- Lies under the four arm roots of a 1 kg quadcopter and squeezes them against a floor plate above.
- Positions in mm from the centre of the craft, x along the body.
- M3 screws from below at (±35.5, ±10), with 5.5 mm heads that also serve as feet, 3 mm high.
- M3 screws from above at (±26.5, ±18.2). Each ends in a knurled steel press nut that needs a 4.2 mm hole; its flange is 5.56 mm across and 1.5 mm thick.
- Board screws above the plate at (±15.25, ±15.25), heads 5.7 mm across, must come out downward. M2 board screws at (±10, ±10) need a key from below.
- Each arm's thrust presses its inner end down with about 60 N or more.
- Yearly need: 10,000. The first sets are for ground fitting only; the rest fly.

The plate needs a flat face over all four roots and clear ways through it for tools. I rout it from 3 mm sheet: phenolic laminate for ground fitting, carbon fibre epoxy for flight.

It measures about 81 x 49 mm, just enough to surround the eight arm screws. The sides step in between the corners, where no arm needs support.

The four lower screws pass through 3.1 mm holes with a 0.3 mm lead-in underneath. The nuts press into plain 4.2 mm holes from below, so the upper screws pull them tighter into the plate. Their 1.5 mm flanges stay above the ground, because the feet are 3 mm high.

Four 6 mm holes let the 5.7 mm board screw heads drop out, so a board screw can be changed with the arms still clamped. Four 4 mm holes give a key access to the M2 screws.

CAD program (build123d, mm):

```python
"""Clamp plate. Drawn with its underside up."""

from build123d import *

CLAMP_T = 3
M3_HOLE = 3.2
ARM_HOLE = 3.1  # close holes for the arm screws, in the arms and both plates
LEAD_IN = 0.3  # on the side from which a screw of the frame enters a hole
PRESS_HOLE = 4.2
OUTER_SCREW = (26.5, 18.2)
INNER_SCREW = (35.5, 10)
STACK_PITCH = 30.5  # standard 30.5 x 30.5 M3 board pattern
MINI_STACK_PITCH = 20  # standard 20 x 20 M2 board pattern
ARM_CORNER = (30, 24.5, 1.5)
CLAMP_SIDE = [(10, 17, 1.5), (12.5, 20, 2), (19.5, 20, 4), ARM_CORNER]
CLAMP_END = [(39, 16, 4), (40.5, 12, 4), (40.5, 7, 3), (37, 3, 2)]
STACK_ACCESS_D = 6
MINI_ACCESS_D = 4
OVER = (180, 0, 0)


def mirrored(corners):
    """A closed outline from its side y >= 0."""
    return corners + [(x, -y, r) for x, y, r in reversed(corners) if y]


def both_ends(corners):
    """Corners behind the stack, with their mirror image ahead of it."""
    return [(-x, y, r) for x, y, r in reversed(corners)] + corners


def pair(x, y):
    return [(x, -y), (x, y)]


def four(x, y):
    return pair(-x, y) + pair(x, y)


def square(pitch, x=0):
    return [(x + dx, dy) for dx, dy in four(pitch / 2, pitch / 2)]


class RoundedPolygon(BaseSketchObject):
    """A routed outline through corners (x, y, radius)."""

    def __init__(self, corners, mode=Mode.ADD):
        with BuildLine(mode=Mode.PRIVATE) as line:
            FilletPolyline([corner[:2] for corner in corners], radius=[corner[2] for corner in corners], close=True)
        face = Face(line.wire())
        super().__init__(face if face.normal_at().Z > 0 else -face, mode=mode)


def lead_in_holes(places, z, d=M3_HOLE):
    """M3 through holes with a chamfered mouth in the face at height z; 0 is the lower face as drawn."""
    with Locations([Location((x, y, z), (0, 0, 0) if z else OVER) for x, y in places]):
        CounterSinkHole(d / 2, d / 2 + LEAD_IN, counter_sink_angle=90)


with BuildPart() as plate:
    with BuildSketch():
        RoundedPolygon(mirrored(both_ends(CLAMP_SIDE + CLAMP_END)))
    extrude(amount=CLAMP_T)
    lead_in_holes(four(*INNER_SCREW), CLAMP_T, ARM_HOLE)
    with Locations(four(*OUTER_SCREW)):
        Hole(PRESS_HOLE / 2)
    with Locations(square(STACK_PITCH)):
        Hole(STACK_ACCESS_D / 2)
    with Locations(square(MINI_STACK_PITCH)):
        Hole(MINI_ACCESS_D / 2)

result = plate.part
```
